- Needed: the front and back members of a tub stand's top frame, 20,000 a year.
- Measure from mid-length, from the legs' outer faces and from the legs' top ends.
- Each end stands on a 40 mm square leg centred at ±392.5 mm and is held to a corner plate on its outer face by M6 bolts at ±355 and ±384 mm, 12 mm up.
- The side members are fitted first. Their flanges cover this part's ends from ±386.5 mm outward, with their undersides 27 mm up. Their bolt tips reach in to ±399 mm. This part must slide in from inside, past both.
- A flexible tub floor lays 533 N along it, evenly spread. Sag limit 5 mm, and no lasting bend at 1.5 times the load.
- The joint must stay square if the bolts lose their grip.
- It is rained on and watered. Keep it light, as the stand has a tight mass limit.

The load is modest: 533 N spread over the 745 mm between the legs gives 50 N m. An angle of 3 mm S355 strip, with a 26 mm flat flange and a 26.5 mm upright one, takes that at roughly 100 MPa in vertical bending. An angle also bends sideways, which adds to this, but the yield of 355 MPa leaves ample room. Sag is under 3 mm, so thicker strip would only add mass.

The neighbours set the height and length. The top lies 0.5 mm under the side members' flanges, and the upright's lower edge stands on the legs. At 796 mm long, each end stops 1 mm short of the bolt tips, so the piece slides in after the sides are bolted.

Four 6.4 mm holes fit the M6 bolts closely and limit racking. The piece is pierced and cropped from strip, folded to a 3 mm inside radius, zinc plated and powder coated.

The part in FreeCAD (millimetres):

```python
"""End angle, drawn upside down: y = 0 is the legs' outer faces, z = 0 the part's top, and z runs down toward the legs.

The heights ANGLE_Z, BOLT_Z, TOP_Z, UNDER_Z and END_Z count up from the floor; the legs' top ends are at ANGLE_Z.
"""

import math

import FreeCAD as App
import Part
from FreeCAD import Vector

FRAME = 830  # square, over the gussets
ANGLE_Z, BOLT_Z, TOP_Z = 596, 608, 627  # top angles: lower edges, bolts, frame top
M6_CLOSE = 6.4
ANGLE_BOLTS = (31, 60)
ANGLE_W, SIDE_T, END_T = 26, 4, 3  # the side angles are 4 thick, not 3, as they carry the cross tubes
UNDER_Z, LAP_GAP = TOP_Z - SIDE_T, 0.5  # cross tubes and end angles lie under the side angles' flanges
END_Z = UNDER_Z - LAP_GAP
END = (ANGLE_W, END_Z - ANGLE_Z, END_T, END_T)
END_L = 796  # slides in past the side angles' bolts


def folded_section(width, height, t, r):
    """An L with its heel at the origin."""
    c = r + t  # both bends are centred on (c, c)
    inner = c - r * math.sqrt(0.5)
    outer = c - (r + t) * math.sqrt(0.5)
    flange = Part.makePolygon([Vector(0, c, 0), Vector(0, width, 0), Vector(0, width, t), Vector(0, c, t)])
    inner_bend = Part.Arc(Vector(0, c, t), Vector(0, inner, inner), Vector(0, t, c)).toShape()
    leg = Part.makePolygon([Vector(0, t, c), Vector(0, t, height), Vector(0, 0, height), Vector(0, 0, c)])
    outer_bend = Part.Arc(Vector(0, 0, c), Vector(0, outer, outer), Vector(0, c, 0)).toShape()
    return Part.Face(Part.Wire(flange.Edges + [inner_bend] + leg.Edges + [outer_bend]))


def hole_pair(x, from_heel):
    return [(-x, from_heel), (x, from_heel)]


def bolt_row(drop):
    return [hole for u in ANGLE_BOLTS for hole in hole_pair(FRAME / 2 - u, drop)]


section = folded_section(*END)
section.translate(Vector(-END_L / 2, 0, 0))
bar = section.extrude(Vector(END_L, 0, 0))

holes = [
    Part.makeCylinder(M6_CLOSE / 2, ANGLE_W, Vector(x, 0, z), Vector(0, 1, 0))
    for x, z in bolt_row(END_Z - BOLT_Z)
]

result = bar.cut(holes)
Part.show(result)
```
